- Sets a time on a timer relay: turned by a 3.5 mm flat screwdriver, read against a scale, and driving a trimmer at mains potential.
- Sizes in mm, from the dial axis and the front plate's face; clock positions seen from the front.
- Plate: 1.6 thick. Hole 3.7 across, with a slot 1.9 wide reaching 2.95 towards 9 o'clock.
- Scale: 220° centred on 12 o'clock, marks at radius 3.35 to 4.85.
- Stop rib: 1.7 to 2.8 behind the face, bored to radius 1.9. Its two stop faces lie 0.8 beyond the radial lines 110° either side of 3 o'clock.
- Trimmer rotor: starts 3.1 behind the face, 3 deep. Bore 2 across, flat 0.5 from the axis, towards 12 o'clock at mid-scale.
- Room: a cover 4.9 in front; the next dial, 8.7 away, sweeps radius 3.9.
- Forced turn: 0.1 N m, kept off the trimmer.
- -20 to +60 °C; 400,000 a year.

A forced turn has to end in the stop rib, so the stem carries a lug 1.6 mm wide and 1.2 mm thick, reaching 2.8 mm from the axis. At 2.35 mm radius, 0.1 N m presses it with 43 N. Bending at its root is 43 × 0.65 / 0.51 = about 55 MPa, which calls for glass-filled PA6. The flame-retardant grade suits a part that insulates the user from mains.

The lug also holds the knob in. It passes the plate's slot with the pointer at 6 o'clock, outside the scale, and then turns behind the plate with 0.2 mm of end play. The 6.3 mm head covers the slot.

The pointer reaches 4.4 mm, into the scale marks, and passes the next dial's pointer by 0.4 mm. A cross slot, 4.4 mm long and 1 mm wide, takes the screwdriver. The head stops 1.2 mm short of the cover.

The spindle is 1.9 mm across with a flat on the pointer's side, and enters the rotor by 2.4 mm. The knob is moulded along its axis, with a slide for the gap between lug and head.

The part in FreeCAD (millimetres):

```python
"""Time knob."""

import math
import FreeCAD as App
import Part
from FreeCAD import Vector

PLAY = 0.1
EDGE_R = 0.4
PLATE_T = 1.6
DIAL_D = 6.3
KNOB_H = 3.6
KNOB_POINT = 4.4
STEM_D, LUG_R, LUG_W, LUG_T, DRIVE_D, DRIVE_FLAT, DRIVE_L = 3.4, 2.8, 1.6, 1.2, 2, 0.5, 2.6


def both_sides(half):
    return half + [(-u, v) for u, v in reversed(half)]


def prism(points, start, end):
    """A list of corners, extruded between two levels."""
    corners = [Vector(u, v, start) for u, v in points]
    face = Part.Face(Part.makePolygon(corners + corners[:1]))
    return face.extrude(Vector(0, 0, end - start))


def drive(play=0):
    r = DRIVE_D / 2 - play
    flat = DRIVE_FLAT - play
    u = math.sqrt(r**2 - flat**2)
    left, right = Vector(-u, flat, 0), Vector(u, flat, 0)
    arc = Part.Arc(left, Vector(0, -r, 0), right).toShape()
    return Part.Face(Part.Wire([arc, Part.makeLine(right, left)]))


height = KNOB_H
point = KNOB_POINT

end = -PLATE_T - PLAY - LUG_T
top = PLAY + height

knob = Part.makeCone(DIAL_D / 2, DIAL_D / 2 - height * math.tan(math.radians(2)), height, Vector(0, 0, PLAY))
knob = knob.makeFillet(EDGE_R, [e for e in knob.Edges if abs(e.CenterOfMass.z - top) < 0.001])
pointer = prism(both_sides([(1.5, 2.2), (0.15, point)]), PLAY, PLAY + min(height - EDGE_R, 1.2))
knob = knob.fuse(pointer).removeSplitter()

depth = min(height - 0.6, 2.4)
slot_x = Part.makeBox(4.4, 1, depth, Vector(-2.2, -0.5, top - depth))
slot_y = Part.makeBox(1, 4.4, depth, Vector(-0.5, -2.2, top - depth))
knob = knob.cut(slot_x.fuse(slot_y).removeSplitter())

stem = Part.makeCylinder(STEM_D / 2, PLAY - end, Vector(0, 0, end))
lug = Part.makeBox(LUG_R, LUG_W, LUG_T, Vector(0, -LUG_W / 2, end))

tip = end - DRIVE_L
shaft = drive(PLAY / 2).translated(Vector(0, 0, tip)).extrude(Vector(0, 0, DRIVE_L))
shaft = shaft.makeChamfer(0.3, [e for e in shaft.Edges if abs(e.CenterOfMass.z - tip) < 0.001])

result = knob.multiFuse([stem, lug, shaft]).removeSplitter()
Part.show(result)
```
